The hollow shaft that rolls a small camera head endlessly about its axis, while wires pass through it.

Datum: front face of the front bearing; distances along the axis.

- Two bearings, 10 × 19 × 5 mm, inner ring shoulder 12.9 mm. The rear one ends 16 mm behind the datum. The shaft holds both endwise.
- Camera fork: a flat face 4 mm ahead, with a 10 mm centring hole 3 mm deep. It can be drilled to suit.
- Motor pinion: 18 teeth, module 0.5, 19.5 mm off the axis, its teeth 0.7 to 3.2 mm ahead.
- Slip ring: fixed, its face 21 mm behind. Its 5 mm rotor reaches 9 mm forward and must turn with the shaft through something soft.
- Its plug, 6.8 mm with wires, passes through lengthwise.
- Torque 0.4 N m at most, 5 rpm. Dry, lightly greased.
- 120 a year.

Shaft and gear are one piece, so nothing can slip between them. At 19.5 mm centres the 18-tooth pinion needs a 60-tooth wheel. It is 3.5 mm wide, to cover the pinion's teeth, and its front face carries the fork on two M2.5 screws, 20 mm apart. At 0.4 N m these take 20 N each. The torque goes straight from teeth to fork, so the tube only guides.

That allows a thin tube: 9.98 mm outside for the bearings and 8 mm inside for the plug. The bore also leaves 1.5 mm round the rotor for a rubber sleeve.

A 12.5 mm shoulder bears on the front bearing's inner ring alone. A circlip groove behind the rear bearing holds both; 0.8 mm of wall remains there. A 2 mm pilot centres the fork.

Brass C360 turns cleanly at that wall and hobs well.

The part in FreeCAD (millimetres):

```python
"""Roll spindle. z points ahead; the datum, the front bearing's front face, lies at z = 8."""

import FreeCAD as App
import Part
from FreeCAD import Vector
from math import acos, cos, pi, radians, sin, tan

SIDES = (-1, 1)
SLIDE = 0.02
ROLL_BEARING = (10, 19, 5, 12.9, 17)  # 6800
ROLL_CLIP = (9.6, 13.2, 1)
BULKHEAD_T = 8
BOSS_L = 13
HORN_L = 5
MODULE = 0.5
BACKLASH = 0.05
ROLL_TEETH = 60
SPINDLE_BORE = 8  # the slip ring's 12-way JST SH plug passes it lengthwise; with its wires folded beside it, it needs 6.8
SPINDLE_TAIL, ROLL_GEAR_S, FORK_S, SPINDLE_PILOT, ROLL_GROOVE_W = 11, 8.5, 12, 2, 1.1
FORK_SCREWS = [(s * 10, 0) for s in SIDES]


def turned(*points):
    """The half section of a turned piece, from (diameter, z) or (diameter, z, chamfer)."""
    spots, corners = [Vector(p[0] / 2, 0, p[1]) for p in points], []
    for k, point in enumerate(points):
        near = spots[k - 1], spots[(k + 1) % len(spots)]
        corners += [spots[k] + (n - spots[k]).normalize() * point[2] for n in near] if len(point) > 2 else [spots[k]]
    return Part.Face(Part.makePolygon(corners + corners[:1]))


def flank(module, teeth, backlash):
    """(radius, half the tooth's angle) along a 20 degree involute, from root to tip."""
    pitch = module * teeth / 2
    base, root, tip = pitch * cos(radians(20)), pitch - 1.25 * module, pitch + module
    involute = lambda r: tan(acos(min(base / r, 1))) - acos(min(base / r, 1))
    return [(r, (pi * module / 2 - backlash) / (2 * pitch) + involute(pitch) - involute(r)) for r in (root, pitch - 0.1 * module, tip)]


def spur_outline(teeth, z=0):
    def polar(r, a):
        return Vector(r * cos(a), r * sin(a), z)

    side = flank(MODULE, teeth, BACKLASH)
    root, foot = side[0]
    step = 2 * pi / teeth
    edges = []
    for k in range(teeth):
        mid = k * step
        rise = [polar(r, mid - a) for r, a in side]
        fall = [polar(r, mid + a) for r, a in reversed(side)]
        edges += [
            Part.Arc(*rise).toShape(),
            Part.LineSegment(rise[2], fall[0]).toShape(),
            Part.Arc(*fall).toShape(),
            Part.Arc(fall[2], polar(root, mid + step / 2), polar(root, mid + step - foot)).toShape(),
        ]
    return Part.Face(Part.Wire(edges))


shaft, clip = ROLL_BEARING[0] - SLIDE, HORN_L - BOSS_L
groove = clip - ROLL_GROOVE_W
section = turned(
    (SPINDLE_BORE, -SPINDLE_TAIL, 0.3), (shaft, -SPINDLE_TAIL, 0.3),
    (shaft, groove), (ROLL_CLIP[0], groove), (ROLL_CLIP[0], clip), (shaft, clip),
    (shaft, BULKHEAD_T), (shaft + 2.5, BULKHEAD_T), (shaft + 2.5, ROLL_GEAR_S), (shaft, ROLL_GEAR_S),
    (shaft, FORK_S + SPINDLE_PILOT, 0.3), (SPINDLE_BORE, FORK_S + SPINDLE_PILOT, 0.3),
)
spindle = section.revolve(Vector(0, 0, 0), Vector(0, 0, 1), 360)

# the gear is a ring around the shaft
gear_t = FORK_S - ROLL_GEAR_S
gear = spur_outline(ROLL_TEETH, ROLL_GEAR_S).extrude(Vector(0, 0, gear_t))
gear = gear.cut(Part.makeCylinder(shaft / 2, gear_t + 2, Vector(0, 0, ROLL_GEAR_S - 1)))
for x, y in FORK_SCREWS:
    gear = gear.cut(Part.makeCylinder(2.5 / 2, gear_t + 2, Vector(x, y, ROLL_GEAR_S - 1)))  # M2.5

result = spindle.fuse(gear).removeSplitter()
Part.show(result)
```
